The top plate of a pallet truck's sensor mast. It closes the tube, carries a navigation lidar on adjustable studs, and holds a thin sheet hood that hangs below it.

Datum: the middle of the studs.
- Mast: 50.8 mm square steel tube, 4 mm wall, its axis 7 mm behind the datum.
- Studs: four, M5, on an 84 mm square. The lidar is levelled by nuts on them.
- Hood: the front sheet's inner face is 50.1 mm ahead; the two cheeks' inner faces are 48.1 mm to each side. All are steel.
- One 6 mm cable runs from the lidar down into the tube; its plug is wired on later.
- Load: a 0.8 kg lidar, and a 200 N push at its top, 123 mm above this part.
- 200 a year.

The lidar's aim rests on four M5 studs, so they need a good hold. The push pulls two of them with 200 × 123 / 84 = 293 N together, which is little; what matters is that they do not rock. A 7.94 mm plate gives each about ten turns of thread, and a nut then locks it. The plate is also stiff enough to stay flat while the tube is welded under it.

It is S235, laser cut to 100.2 x 96.2 mm. Its front and side edges then meet the hood's sheets directly, and each sheet is located by the edge it is welded to.

A 20 mm hole in the middle passes the cable. The tube's inside begins 14.4 mm ahead of the datum, so the whole hole opens into it although the tube stands 7 mm off centre. The four stud holes are tapped after cutting.

CAD program (CadQuery, mm):

```python
"""Mast cap."""

import cadquery as cq

THIN = 1.9
MID = 7.94
HOOD_FRONT = 176
HOOD_Y = 50
LIDAR_X = 228
LIDAR_STUDS = 84


def make_mast_cap():
    return (
        cq.Workplane("XY")
        .rect(2 * (LIDAR_X - HOOD_FRONT - THIN), 2 * (HOOD_Y - THIN))
        .extrude(MID)
        .edges("|Z")
        .fillet(3)
        .cut(cq.Workplane("XY").circle(20 / 2).extrude(MID))
        .cut(
            cq.Workplane("XY")
            .rarray(LIDAR_STUDS, LIDAR_STUDS, 2, 2)
            .circle(5 / 2)
            .extrude(MID)
        )
    )


result = make_mast_cap()
```
